An air cylinder needs its left end closed. Take the bore's axis as datum, seen on the joint face.

The bore is 83 mm, widened to 84.6 at its mouth. Four M6 threads lie 37 mm above and below the axis and 33 mm to front and back. The housing's end reaches 56 mm up and down, 57 mm to the front and 46 to the back. A 4 mm air gallery opens in it, 25 mm below the axis and 40 to the front. That air must pass into the cylinder, and neither may leak out.

The piston, 82.4 mm across, stops 1 mm short of the joint at worst. You have 35 mm outward from the joint. Pressure is 8 bar, which pushes the cap off with 4.8 kN once in every cycle. The room is damp, and we need 5,000 a year.

At 5,000 a year a die casting pays, so this is A380, powder coated, with only the joint side machined. It mirrors the right cap because the gallery sits to one side, which costs a second cavity.

The flange follows the housing's outline. A hollow round boss, 82.5 mm across, rises to 22.5 mm. Its wall works as a ring rib between the flange and the 4 mm end plate. The boss's walls stay near 4 mm and the flange is 4 to 8 mm thick, with 2° of draft outside and 3° inside.

A notch 4.8 mm wide and 3 mm deep leads from the gallery into the boss, so air reaches the piston even when it stands close to the joint.

One seal does both jobs. Its groove circles the bore at a radius of 43.6 mm and loops out round the gallery. It is 1.6 mm deep, so a 2 mm cord is squeezed by 20%. The four screw heads sit in round pockets, 6.5 mm above the joint.

The model, in CadQuery:

```python
"""Left cap. Its joint face is at x = 0 and it rises toward -x; y runs up from the housing's underside, with the bore's axis at y = 56, and z runs to the front."""

import math
import cadquery as cq

SIDES = (1, -1)
HOUSING_H = 112
HALF_W = 46
PORT_Z = 57
FOOT_Z, FOOT_Y, PORT_FACE_Y, SHOULDER_Y, BACK_Z = 33, 11.5, 56.5, 100.5, 41
CROWN_Z, BELLY_W = 25, 40
BORE_Y = 56
GALLERY_D, GALLERY_Y, GALLERY_Z = 4, 31, 40
CAP_SCREWS = [(BORE_Y + 37 * a, 33 * b) for a in SIDES for b in SIDES]
CAP_RIM_T, CAP_PILLOW_T, CAP_H, CAP_BOSS_D, CAP_SEAT = 4, 8, 22.5, 82.5, 6.5
CAP_WALL = 4
PILLOW_FOOT = [(7, -HALF_W), (106, -HALF_W), (106, HALF_W), (70, HALF_W), (50, PORT_Z), (7, PORT_Z)]
PILLOW_CREST = [(12, -37), (99, -37), (99, 37), (12, 37)]
DIE_DRAFT = 2
CAP_SEAL_R, CAP_SEAL_LOOP, CAP_GROOVE_W, CAP_GROOVE_DEPTH = 43.6, 5, 2.5, 1.6


def mirrored(points):
    """The outline that these points and their images in the first axis make."""
    return points + [(u, -v) for u, v in reversed(points) if v]


def housing_outline():
    """The outline of the housing's end, as y and z."""
    crown = mirrored([(SHOULDER_Y, -CROWN_Z - 4), (HOUSING_H, -CROWN_Z)])
    front = [(SHOULDER_Y, HALF_W), (PORT_FACE_Y + 4, HALF_W), (PORT_FACE_Y, PORT_Z), (FOOT_Y, PORT_Z)]
    foot = mirrored([(FOOT_Y, FOOT_Z + 3), (0, FOOT_Z)])
    low, high = BORE_Y - BELLY_W / 2, BORE_Y + BELLY_W / 2
    back = [(FOOT_Y, -BACK_Z), (low - 6, -BACK_Z), (low, -HALF_W), (high, -HALF_W), (high + 6, -BACK_Z), (SHOULDER_Y, -BACK_Z)]
    points = crown + front + foot + back
    return cq.Sketch().polygon(points + points[:1]).vertices().fillet(2)


def cap_seal_path(grow=0):
    """The cap's seal, as y and z, grown from its middle: round the bore, with a loop round the gallery."""
    blend = 4
    bore, gallery = cq.Vector(BORE_Y, 0), cq.Vector(GALLERY_Y, GALLERY_Z)
    span = (gallery - bore).Length
    along = (gallery - bore).normalized()
    across = cq.Vector(-along.y, along.x)

    # centres of the two blends between the bore's circle and the loop
    to_bore, to_gallery = CAP_SEAL_R + blend, CAP_SEAL_LOOP + blend
    a = (to_bore**2 + span**2 - to_gallery**2) / (2 * span)
    h = math.sqrt(to_bore**2 - a**2)
    left, right = bore + along * a + across * h, bore + along * a - across * h

    def on_bore(centre):
        return (bore + (centre - bore).normalized() * (CAP_SEAL_R + grow)).toTuple()[:2]

    def on_loop(centre):
        return (gallery + (centre - gallery).normalized() * (CAP_SEAL_LOOP + grow)).toTuple()[:2]

    def on_blend(centre):
        inward = (bore - centre).normalized() + (gallery - centre).normalized()
        return (centre + inward.normalized() * (blend - grow)).toTuple()[:2]

    return (
        cq.Workplane("YZ")
        .moveTo(*on_bore(left))
        .threePointArc(on_bore(bore - along), on_bore(right))
        .threePointArc(on_blend(right), on_loop(right))
        .threePointArc(on_loop(gallery + along), on_loop(left))
        .threePointArc(on_blend(left), on_bore(left))
        .close()
    )


def cap_casting():
    """The right cap as cast, with its joint face at x = 0."""
    flange = cq.Workplane("YZ").placeSketch(housing_outline()).extrude(CAP_H, taper=DIE_DRAFT)
    pillow = (
        cq.Workplane("YZ", origin=(CAP_RIM_T, 0, 0))
        .polyline(PILLOW_FOOT)
        .close()
        .workplane(offset=CAP_PILLOW_T - CAP_RIM_T)
        .polyline(PILLOW_CREST)
        .close()
        .loft(ruled=True)
    )
    rim = (
        cq.Workplane("YZ", origin=(CAP_RIM_T, 0, 0))
        .rect(3 * HOUSING_H, 3 * PORT_Z)
        .extrude(-(CAP_RIM_T + 2))
    )
    boss = (
        cq.Workplane("YZ", origin=(0, BORE_Y, 0))
        .circle(CAP_BOSS_D / 2)
        .extrude(CAP_H, taper=DIE_DRAFT)
    )
    cap = pillow.union(rim).intersect(flange).union(boss)

    def at_boss_foot(edge):
        """Whether the edge is where the boss rises from the pillow."""
        return 1 < edge.Center().x < CAP_PILLOW_T + 1 and all(
            abs(math.hypot(p.y - BORE_Y, p.z) - CAP_BOSS_D / 2) < 0.5
            for p in (edge.startPoint(), edge.endPoint())
        )

    cap = cap.edges().filter(at_boss_foot).fillet(1)
    cap = cap.edges(">X").fillet(2.5)

    room = (
        cq.Workplane("YZ", origin=(-1, BORE_Y, 0))
        .circle(CAP_BOSS_D / 2 - CAP_WALL + 0.5)
        .extrude(CAP_H - CAP_WALL + 1, taper=DIE_DRAFT + 1)
        .edges(">X")
        .fillet(2)
    )
    slot_plane = cq.Plane(origin=(-1, GALLERY_Y + 5, GALLERY_Z - 8), xDir=(0, -5, 8), normal=(1, 0, 0))
    slot = (
        cq.Workplane(slot_plane)
        .slot2D(2 * math.hypot(5, 8) + GALLERY_D + 1, GALLERY_D + 1)
        .extrude(4, taper=6)
    )
    room = (
        room.union(slot)
        .edges()
        .filter(
            lambda e: abs(e.Center().x - 3) < 0.1
            and (e.Center() - cq.Vector(3, BORE_Y, 0)).Length > CAP_BOSS_D / 2 - CAP_WALL + 1
        )
        .fillet(0.8)
    )
    cap = cap.cut(room)

    for y, z in CAP_SCREWS:
        seat = cq.Solid.makeCone(5.6, 6.1, 5, cq.Vector(CAP_SEAT, y, z), cq.Vector(1, 0, 0))
        cap = cap.cut(cq.Workplane(obj=seat))
    return cap


def make_right_cap():
    groove = (
        cap_seal_path(CAP_GROOVE_W / 2)
        .extrude(CAP_GROOVE_DEPTH)
        .cut(cap_seal_path(-CAP_GROOVE_W / 2).extrude(CAP_GROOVE_DEPTH))
    )
    holes = cq.Workplane("YZ", origin=(-1, 0, 0)).pushPoints(CAP_SCREWS).circle(3.3).extrude(CAP_H)
    return cap_casting().cut(groove).cut(holes)


result = make_right_cap().mirror("YZ")
```
